This fixed body of a robot's joint actuator holds bearings, gearing and motor on one axis. Distances run back from the output face, in mm.

- Frame: bore 50 H7, face at 14.5, eight M3 on a 58 circle, first at 22.5°.
- Bearings: 35 × 47 × 7 from 1.5, carrying 1,620 N; 35 × 44 × 5 from 15, carrying 720 N. Their outer rings are preloaded toward each other.
- Fixed ring gear: 56.4 across with nine round lugs of radius 1.1, from 23.5 to 29; 20.2 N m. Its cover has a 56.46 spigot and rests at 32.
- Stator: bore 61, from 24 to 32, with a round key 1.9 across on a 61.4 circle at 93°; its winding reaches forward to 20.7.
- Rotor: 87 across, turning outside the stator.
- Rear plate at 41: spigot 88.56 × 1.5, eight M3 on a 94 circle, first at 22.5°.
- Motor leads pass the rotor at 0°, 46.4 from the axis. Their plug stands there on a foot 11.8 × 3.8, at 31.2.
- Splashing water, −20 to +40 °C.
- 1,000 a year.

Every seat shares one axis, so I turn the part from 6061-T6, mill the lugs and bosses, and anodise it black.

The nose is 49.96 mm across and leaves 1.5 mm of wall round the front bearing. Both bearings are pressed 0.03 mm tight against two 1.2 mm ribs, which hold their outer rings 6.5 mm apart. Heat frees that press at about 75 °C, so the rings are bonded as well.

One sleeve carries the ring gear inside and the stator outside, with 2.2 mm of wall between them, or 1.1 mm at the ring's lugs. The ring's seat has nine matching hollows, and a groove keys the stator.

The drum wall is 1.1 mm and clears the rotor by 0.6 mm. Lugs 8 mm deep stand only at its rear end, where the rear plate's M3 threads are. The frame's threads are blind, so no water reaches the motor through them.

A tab at 0° holds a channel for the leads, with an undercut for the plug's foot.

CAD program (CadQuery, mm):

```python
"""Housing. Drum, bearing nose with the mounting face, and the seat that has the ring gear inside it and the stator outside."""

import math
import cadquery as cq

body_d = 92
body_length = 44  # from the output face to the rear plate's outer face
lug_count = 8
lug_circle = 94
lug_r = 2.5
lug_blend = 3.5
tab_reach, tab_width, tab_flank, tab_corner = 49, 11, 30, 2
lug_angle = 180 / lug_count  # of the first lug
lead_in = 0.3
wide_lead_in = 0.5
slip = 0.04
nose_press = 0.03  # of the output bearings in the aluminium nose: it lasts to 75 C, and they are bonded as well
m3 = 3
pitch = {m3: 0.5}
front_bearing = (35, 47, 7)  # 6807-2RS C3, static rating 4.1 kN
inner_bearing = (35, 44, 5)  # 6707-2RS C3, static rating 1.6 kN
bearing_gap = 6.5  # the housing's shoulder between their outer rings
preload_shim = (35.1, 38.5, 0.3)  # picked by measure from 0.1 to 0.9, to press the pair 0.02 together: about 230 N
front_seat = front_bearing[1] - nose_press
inner_seat = inner_bearing[1] - nose_press
ring_d = 56.4
ring_lugs, ring_lug_r, ring_play = 9, 1.1, 0.1  # round lugs clock the ring and carry its torque; adhesive fills the play
ring_seat_d = ring_d + ring_play
clamp_rim = 1.2
nose_d, mount_circle, mount_thread, mount_drill = 50, 58, 6, 7
mount_boss_d, mount_root_d, mount_blend = 6, 50.6, 3.2
mount_angle = lug_angle
stator_bore = 61
stator_seat_d = stator_bore - slip
key_d, key_circle, key_angle, stator_turn = 2, 61.4, 90, 3
magnet_length = 8
front_shoulder_d, inner_shoulder_d, shoulder_rib = 44.8, 42, 1.2
drum_d, drum_bore, drum_corner, front_wall, inner_wall = 90.4, 88.2, 0.8, 1.2, 2
lug_depth, rim_depth, register_d, register_depth = 8, 3, 88.6, 2
ring_ledge_d, stator_ledge_d = 53.8, 62.2
channel_reach, channel_width, channel_corner = 47.9, 10.4, 2.7  # way for the leads in the tab
foot_slot, foot_depth = (4, 12), 10  # undercut in that channel, into which the motor plug's foot slides
plate_thick = 3
z_nose = 1
z_mount = 14.5
z_wall = 19
z_ring = 23.5
z_stator = 24
z_front_bearing = clamp_rim + preload_shim[2]
z_shoulder = z_front_bearing + front_bearing[2]
z_inner_bearing = z_shoulder + bearing_gap
z_seat = z_stator + magnet_length
z_plate = body_length - plate_thick
z_foot = z_plate - foot_depth


def polar(r, angle):
    return r * math.cos(math.radians(angle)), r * math.sin(math.radians(angle))


def level(z):
    return cq.Workplane("XY", origin=(0, 0, z))


def turned(corners):
    """A turned piece, from the corners (diameter, z) of its half section."""
    return (
        cq.Workplane("XZ")
        .polyline([(d / 2, z) for d, z in corners])
        .close()
        .revolve(360, (0, 0, 0), (0, 1, 0))
    )


def on_circle(body, d):
    """The upright edges at diameter d."""
    return body.edges("|Z").filter(lambda e: abs(math.hypot(e.Center().x, e.Center().y) - d / 2) < 1e-4)


def body_slab(d, lugs, z):
    """A round of diameter d with the side tab, and with or without the lugs, from z up to the rear plate."""
    height = z_plate - z
    foot = drum_bore / 2 - 1
    spread = tab_width / 2 + (tab_reach - foot) * math.tan(math.radians(tab_flank))
    tab = (
        level(z)
        .polyline([(foot, -spread), (tab_reach, -tab_width / 2), (tab_reach, tab_width / 2), (foot, spread)])
        .close()
        .extrude(height)
    )
    slab = level(z).circle(d / 2).extrude(height).union(tab)
    if lugs:
        slab = slab.union(
            level(z).polarArray(lug_circle / 2, lug_angle, 360, lug_count).circle(lug_r).extrude(height)
        )
    slab = on_circle(slab, d).fillet(lug_blend)
    return slab.edges("|Z").edges(">X").fillet(tab_corner)


def lead_channel():
    length = 2 * (channel_reach - drum_bore / 2) + channel_corner
    return (
        level(z_wall + front_wall)
        .center(channel_reach - length / 2, 0)
        .rect(length, channel_width)
        .extrude(z_plate)
        .edges("|Z")
        .fillet(channel_corner)
    )


def foot_way():
    return (
        level(z_foot)
        .center(channel_reach - foot_slot[0] / 2, 0)
        .slot2D(foot_slot[1], foot_slot[0], 90)
        .extrude(z_plate)
    )


def ring_room():
    """The seat of the ring gear's rim with its lugs, grown by half the play."""
    grown = ring_play / 2
    room = level(z_ring).circle(ring_seat_d / 2).extrude(z_plate)
    room = room.union(
        level(z_ring).polarArray(ring_d / 2, 0, 360, ring_lugs).circle(ring_lug_r + grown).extrude(z_plate)
    )
    return on_circle(room, ring_seat_d).fillet(ring_lug_r - grown)


def mount_face():
    """The mounting face: a ledge round the nose, and a boss for each screw."""
    height = z_wall - z_mount
    face = level(z_mount).circle(mount_root_d / 2).extrude(height)
    for k in range(lug_count // 2):
        face = face.union(
            level(z_mount)
            .slot2D(mount_circle + mount_boss_d, mount_boss_d, k * 360 / lug_count)
            .extrude(height)
        )
    return on_circle(face, mount_root_d).fillet(mount_blend).rotate((0, 0, 0), (0, 0, 1), mount_angle)


housing_bores = [
    (register_d + 2 * lead_in, z_plate), (register_d, z_plate - lead_in),
    (register_d, z_plate - register_depth), (drum_bore, z_plate - register_depth),
    (drum_bore, z_seat), (ring_seat_d + 2 * lead_in, z_seat), (ring_seat_d, z_seat - lead_in),
    (ring_seat_d, z_ring), (ring_ledge_d, z_ring), (ring_ledge_d, z_wall + inner_wall),
    (inner_seat + 2 * wide_lead_in, z_wall + inner_wall), (inner_seat, z_wall + inner_wall - wide_lead_in),
    (inner_seat, z_inner_bearing), (inner_shoulder_d, z_inner_bearing)]
nose_bores = [
    (inner_shoulder_d, z_inner_bearing - shoulder_rib), (front_bearing[1], z_inner_bearing - shoulder_rib),
    (front_bearing[1], z_shoulder + shoulder_rib), (front_shoulder_d, z_shoulder + shoulder_rib),
    (front_shoulder_d, z_shoulder), (front_seat, z_shoulder),
    (front_seat, z_nose + lead_in), (front_seat + 2 * lead_in, z_nose)]

nose = (
    level(z_nose)
    .circle((nose_d - slip) / 2)
    .extrude(z_mount - z_nose)
    .faces("<Z")
    .edges()
    .chamfer(lead_in)
)
bores = turned([(0, z_plate), *housing_bores, *nose_bores, (0, z_nose)])
motor_room = turned([
    (drum_bore, z_seat), (drum_bore, z_wall + front_wall), (stator_ledge_d, z_wall + front_wall), (stator_ledge_d, z_stator),
    (stator_seat_d, z_stator), (stator_seat_d, z_seat - lead_in), (stator_seat_d - 2 * lead_in, z_seat)])

housing = (
    body_slab(drum_d, False, z_wall)
    .faces("<Z")
    .edges()
    .chamfer(drum_corner)
    .union(body_slab(drum_d, True, z_plate - lug_depth))
    .union(body_slab(body_d, True, z_plate - rim_depth))
    .union(mount_face())
    .union(nose)
    .cut(ring_room())
    .cut(bores)
    .cut(motor_room)
    .cut(lead_channel())
    .cut(foot_way())
)

lug_holes = level(z_plate).polarArray(lug_circle / 2, lug_angle, 360, lug_count).circle(m3 / 2).extrude(-lug_depth)
mount_holes = level(z_mount).polarArray(mount_circle / 2, mount_angle, 360, lug_count)
key_way = level(z_stator).center(*polar(key_circle / 2, key_angle + stator_turn)).circle(key_d / 2).extrude(z_seat - z_stator)

result = (
    housing
    .cut(lug_holes)
    .cut(mount_holes.circle(m3 / 2).extrude(mount_thread))
    .cut(
        level(z_mount)
        .polarArray(mount_circle / 2, mount_angle, 360, lug_count)
        .circle((m3 - pitch[m3]) / 2)
        .extrude(mount_drill)
    )
    .cut(key_way)
)
```
